Three coils of a 400 V transformer winding are joined in star. This conductor connects their three lead bars to the neutral bushing.

Datum: x inward from the lead bars' inner faces, y along the row from the bushing's stem, z up from the lead bars' top edges.
- Lead bars: 60 mm wide, at y = -134, 128 and 390, each with 13.5 mm holes for M12 bolts at z = -20 and -60.
- Stem: M20 at x = 68, y = 0, with a 40 mm collar facing down at z = 133 and a nut below.
- Current: 577 A in each coil.
- Retightening the coils may shift the lead bars 4 mm up or down.
- A wooden cleat's top lies at z = -107.
- At y = -80, 182 and 444, live bolts and nuts of other joints reach into this conductor's plane, down to z = -31. They shift with the lead bars.
- No flame may be used near the finished coils.
- It works in oil at up to 100 °C; 300 are needed a year.

One piece of 4 mm copper makes the whole star point, so there are no joints beyond the three laps and the stem. It is laser-cut, folded once and tinned. Bolted laps also keep flames away from the coils.

The main run is 584 mm long and 60 mm high. Under balanced load no stretch of it carries more than one phase's current, so 577 / (60 x 4) = 2.4 A/mm². It has to fit between the cleat and the other joints' live nuts. At z = -100 to -40 it passes 7 mm over the one and about 9 mm under the other. If retightening lowers the nuts by 4 mm, about 5 mm of oil is left, which is ample at 230 V.

Three tabs rise from it to the lead bars' top edges, which brings both bolts of each lap onto copper. The tabs are 60 mm wide and stand clear of the nuts beside them. The bolt holes are upright slots with 4 mm of travel each way, for the coils' retightening.

A fourth strip rises to the bushing and folds inward under the collar, with a 21 mm hole for the stem.

CAD program (FreeCAD, mm):

```python
"""Neutral bar. The star point: it passes under the other joints' live nuts, and rises to a bolted lap on each lead bar and to its bushing.

The brief's datum lies at x = -268, y = -155, z = 900 here; the axes point the same way.
"""

import FreeCAD as App
import Part
from FreeCAD import Vector
import math

TANK_X, TANK_Y = 328, 503  # from the middle to the walls' outer faces
COVER_Z = 1090
CUSHION_T = 1
LV_X = -200
LV_PITCH = 155
LV_YS = [i * LV_PITCH for i in (-1, 0, 1, 2)]  # the bushings' stems: the neutral, then the three phases
LV_INNER_END = -36
LV_SHOULDER_H = 20
LV_LINK_Z = LV_INNER_END - CUSHION_T - LV_SHOULDER_H
PAD_HOLE, PAD_END, PAD_PITCH = 13.5, 20, 40  # a lap's bolt holes: across, from the bar's end, and apart
BUILD = 55
BAND_T = 1
INNER_WINDOW = 150
LEG = BUILD + BAND_T
COIL_PITCH = INNER_WINDOW + 2 * LEG
COIL_YS = [i * COIL_PITCH for i in (-1, 0, 1)]
TAKE_UP = 4  # the slots leave so much each way for the coils' retightening
BOBBIN_PLAY = 3
BOBBIN_T = 4
BAR_W, BAR_T = 60, 4
EYE_Y = LEG + BAND_T + BOBBIN_PLAY + BOBBIN_T
EYE_R = 7
BAR_Y = EYE_Y - EYE_R - BAR_W / 2  # from a coil's middle to the middle of its lead bar
START_YS = [y - BAR_Y for y in COIL_YS]
START_X = 270
START_TOP = 900
NEUTRAL_Z = 800
STAR_BOLT_ZS = [START_TOP - PAD_END - i * PAD_PITCH for i in (0, 1)]


def outline(points):
    """A closed outline through (x, y, z), or (x, y, z, radius) where a square corner is rounded."""
    corners = [Vector(*p[:3]) for p in points]
    bends = []
    for i, p in enumerate(points):
        corner = corners[i]
        if len(p) == 3:
            bends.append((corner, None, corner))
            continue
        radius = p[3]
        a = (corners[i - 1] - corner).normalize()
        b = (corners[(i + 1) % len(corners)] - corner).normalize()
        middle = corner + (a + b) * (radius * (1 - math.sqrt(0.5)))
        bends.append((corner + a * radius, middle, corner + b * radius))
    edges = []
    for (start, middle, end), following in zip(bends, bends[1:] + bends[:1]):
        if middle is not None:
            edges.append(Part.Arc(start, middle, end).toShape())
        edges.append(Part.LineSegment(end, following[0]).toShape())
    return Part.Face(Part.Wire(edges))


def lap_holes(riser, heights, take_up, ys):
    x, r = -riser - 2 * BAR_T, PAD_HOLE / 2
    slots = []
    for y in ys:
        for z in heights:
            low, high = z - take_up, z + take_up
            a, b = Vector(x, y - r, high), Vector(x, y + r, high)
            c, d = Vector(x, y + r, low), Vector(x, y - r, low)
            wire = Part.Wire([
                Part.Arc(a, Vector(x, y, high + r), b).toShape(),
                Part.LineSegment(b, c).toShape(),
                Part.Arc(c, Vector(x, y, low - r), d).toShape(),
                Part.LineSegment(d, a).toShape(),
            ])
            slots.append(Part.Face(wire).extrude(Vector(4 * BAR_T, 0, 0)))
    return slots


def stem_link(riser, blank, stem_y):
    """Cut to that (y, z) outline, it laps a lead bar's inner face and folds over to a bushing's stem."""
    x, z = BAR_T - riser, COVER_Z + LV_LINK_Z - BAR_T / 2
    t = BAR_T / 2
    section = outline([
        (x - t, -TANK_Y, 0),
        (x - t, -TANK_Y, z + t, 2 * BAR_T),
        (LV_X + 26, -TANK_Y, z + t),
        (LV_X + 26, -TANK_Y, z - t),
        (x + t, -TANK_Y, z - t, BAR_T),
        (x + t, -TANK_Y, 0),
    ])
    sheet = section.extrude(Vector(0, 2 * TANK_Y, 0))
    shape = outline([(-TANK_X, *p) for p in blank]).extrude(Vector(TANK_X, 0, 0))
    hole = Part.makeCylinder(10.5, 2 * BAR_T, Vector(LV_X, stem_y, z - BAR_T))
    return sheet.common(shape).cut(hole)


def tab(y, height):
    return [(y + half, top, 5), (y + half, height), (y - half, height), (y - half, top, 5)]


stem, half, top, (u, v, w) = LV_YS[0], BAR_W / 2, NEUTRAL_Z + BAR_W, START_YS
blank = [(u - half, NEUTRAL_Z, 3), (w + half, NEUTRAL_Z, 3), *tab(w, START_TOP)[1:], *tab(v, START_TOP), *tab(stem, COVER_Z), *tab(u, START_TOP)[:-1]]

result = stem_link(START_X, blank, stem).cut(lap_holes(START_X, STAR_BOLT_ZS, TAKE_UP, START_YS))
Part.show(result)
```
